This foot stands a roof post on the deck of a teaching robot, on the right side. One design must serve the front and the rear corner; 40,000 a year.

Take the post's inner face as x 0 (outward positive), the deck as z 0, and the front post's centre line as y 0.

The post is 8 wide and 4 thick, starts at z 5 and has 3.3 holes every 8 mm from z 9. At the front corner it stands at y 0, at the rear at y 16. A 4 mm side plate lies outside it; M3 screws come through both at z 9 and 25.

The deck is 2 thick with 3.3 holes at x 1, y 0 and 8, and takes one M3 screw at x -7, y 8. At the rear, a 4 mm plate covers the deck from y 14 on.

Keep inside x -19 (cargo) and +13 (wheel). A push on the roof puts 0.6 N m sideways on the foot. Pupils refit it by hand.

With one deck screw allowed, something else must stop the foot from turning: two pegs, 1.8 long, drop into the deck holes at x 1. The sole runs 15 inward and 8 outward from the post's face. Tipping about its inner edge, the screw has an 8 mm lever, so 0.6 N m pulls it with 75 N.

The upright is 3 thick and three holes wide, so a post can stand at the first or the last column. Each place has a peg, 5.5 long, which goes through the post into the side plate. A rib beside the post, with 0.15 play, keeps it upright on that peg. Ribs on the inner face hold the nuts.

Two gussets, 13.5 high, brace the upright and leave 6.7 between them for the screw's head. Past y 13.8 the upright starts 4.3 up and clears the rear plate.

It is moulded in ABS, parted in the middle of the upright, with one slide from below.

The part in CadQuery (millimetres):

```python
"""Post foot. An upside-down T for the right side; its origin lies on the deck, under the upright's first column and in the middle of its thickness, so x 0 here is 1.5 inward of the post's inner face; the post stands on the upright's +x face."""

import math
import cadquery as cq

PITCH = 8  # hole grid of every frame piece
HOLE = 3.3  # clearance for M3
DRAFT = 1
SEAT_DRAFT = 0.6  # on ribs, and on faces that screw heads bear on
PLATE_T = 4
PLATE_R = 3
LEG = 3  # thickness of a bracket
NUT_CHANNEL = (5.7, 2.2, 1.15)  # between the ribs that keep an M3 nut from turning, their height and thickness
PEG = (3, 0.4)  # a peg that finds a hole of the grid, and its lead-in
DECK_PEG = 1.8  # its length under a sole
BASE_H = 26
BASE_Z = 23  # ground clearance
DECK_Z = BASE_Z + BASE_H
POST_X = 39  # inner face
ROW_Z = 58  # lowest holes of posts and side plates
SIDE_BOLT_ROWS = (0, 2)
FOOT_X = POST_X - LEG / 2  # middle of the upright
FOOT_BOLT_X = 4 * PITCH
FOOT_TOE = 9.5  # the sole, outward from the middle of the upright
FOOT_HEEL = 13.5  # and inward
FOOT_L = 17.8
FOOT_HOLE_X = 5.5 * PITCH  # the open hole in the toe
FOOT_PEG_X = 5 * PITCH
FOOT_GRID = (3, 3)  # holes in the upright
FOOT_BLEND = 2.2
FOOT_STEP = PLATE_T + 0.3  # the upright passes over the tail plate
FOOT_GUSSET = (1.8, 13.5)  # thickness and height, on each side of the foot's screw
POST_GUIDE = (1.3, 3, 0.15)  # the rib beside a post: thickness, height and play
POST_PEG = PLATE_T + 1.5  # through the post and into the side plate


def slope(degrees):
    return math.tan(math.radians(degrees))


def peg(length):
    """A locating peg that stands on z = 0."""
    pin = cq.Solid.makeCone(PEG[0] / 2, PEG[0] / 2 - length * slope(SEAT_DRAFT), length)
    return cq.Workplane(obj=pin).faces(">Z").edges().chamfer(PEG[1])


FOOT_HOLES = ((FOOT_BOLT_X - FOOT_X, PITCH), (FOOT_HOLE_X - FOOT_X, 0))  # in the sole: for its screw, and the open one
FOOT_TOP = ROW_Z - DECK_Z + (FOOT_GRID[1] - 0.5) * PITCH

columns, rows = FOOT_GRID
first, front, end = ROW_Z - DECK_Z, -PITCH / 2, (columns - 0.5) * PITCH
back = front + FOOT_L
gap, rib_h, rib_t = NUT_CHANNEL
posts = (0, (columns - 1) * PITCH)  # the front post takes the first column, the rear post the last
pegs = [(y, first + PITCH) for y in posts]
inner = cq.Plane.named("YZ", (-LEG / 2, 0, 0))
outer = cq.Plane.named("YZ", (LEG / 2, 0, 0))

# blend between sole and upright
blend_w, blend_h = LEG + 2 * FOOT_BLEND, LEG + FOOT_BLEND - 0.2
blend = (
    cq.Sketch()
    .push([(0, blend_h / 2)])
    .rect(blend_w, blend_h)
    .reset()
    .push([(-blend_w / 2, blend_h), (blend_w / 2, blend_h)])
    .circle(FOOT_BLEND, mode="s")
    .reset()
)
foot = cq.Workplane("XZ", origin=(0, front + 0.2, 0)).placeSketch(blend).extrude(0.4 - FOOT_L)

# room for the screw's head
foot = foot.cut(
    cq.Workplane("XY")
    .box(FOOT_HEEL, PITCH, FOOT_TOP, centered=(False, True, False))
    .translate((-LEG / 2 - FOOT_HEEL, PITCH, 0))
)

# sole
for reach in (FOOT_TOE, -FOOT_HEEL):
    foot = foot.union(
        cq.Workplane("YZ", origin=(0, (front + back) / 2, 0))
        .rect(FOOT_L, 2 * LEG)
        .extrude(reach, taper=SEAT_DRAFT)
    )
foot = foot.intersect(cq.Workplane("XY").box(100, 100, 100, centered=(True, True, False)))

# gussets
gusset_top = FOOT_GUSSET[1] - 0.5 + LEG / 2 + rib_h  # where their 45 degree slope meets x 0
gussets = (
    cq.Workplane(inner)
    .center(PITCH, 0)
    .rarray(2 * PITCH - gap - FOOT_GUSSET[0], 1, 2, 1)
    .rect(FOOT_GUSSET[0], 2 * FOOT_GUSSET[1])
    .extrude(LEG - FOOT_HEEL, taper=SEAT_DRAFT)
    .intersect(
        cq.Workplane("XZ")
        .polyline([(0, 0), (0, gusset_top), (-gusset_top, 0)])
        .close()
        .extrude(-2 * PITCH)
    )
)
foot = foot.union(gussets)

# upright
spots = [(i * PITCH, first + j * PITCH) for i in range(columns) for j in range(rows)]
upright = (
    cq.Sketch()
    .polygon([
        (front, 0), (back, 0), (back, FOOT_STEP), (end, FOOT_STEP),
        (end, FOOT_TOP), (front, FOOT_TOP), (front, 0),
    ])
    .vertices(">Y")
    .fillet(PLATE_R)
    .reset()
    .vertices(cq.selectors.NearestToPointSelector((back, FOOT_STEP, 0)))
    .fillet(0.8)
    .reset()
    .push([spot for spot in spots if spot not in pegs])
    .circle(HOLE / 2, mode="s")
    .reset()
)
foot = foot.union(cq.Workplane(inner).placeSketch(upright).extrude(LEG))

# channels for the nuts
channels = (
    cq.Sketch()
    .push([
        (y + side * (gap + rib_t) / 2, first + row * PITCH - 1)
        for y in posts
        for row in SIDE_BOLT_ROWS
        for side in (-1, 1)
    ])
    .rect(rib_t, PITCH / 2 + 1)
    .reset()
    .face(upright, mode="i")
)
foot = foot.union(cq.Workplane(inner).placeSketch(channels).extrude(-rib_h, taper=SEAT_DRAFT))

# ribs that keep a post upright on its peg
foot = foot.union(
    cq.Workplane(outer)
    .center(PITCH, (FOOT_TOP + LEG / 2) / 2)
    .rarray(PITCH - POST_GUIDE[0] - 2 * POST_GUIDE[2], 1, 2, 1)
    .rect(POST_GUIDE[0], FOOT_TOP - LEG / 2)
    .extrude(POST_GUIDE[1], taper=DRAFT)
)

for y, z in pegs:
    foot = foot.union(peg(POST_PEG).rotate((0, 0, 0), (0, 1, 0), 90).translate((LEG / 2, y, z)))
for k in range(2):
    foot = foot.union(
        peg(DECK_PEG).rotate((0, 0, 0), (1, 0, 0), 180).translate((FOOT_PEG_X - FOOT_X, k * PITCH, 0))
    )

foot = foot.cut(cq.Workplane("XY").pushPoints(FOOT_HOLES).circle(HOLE / 2).extrude(LEG))

result = foot
```
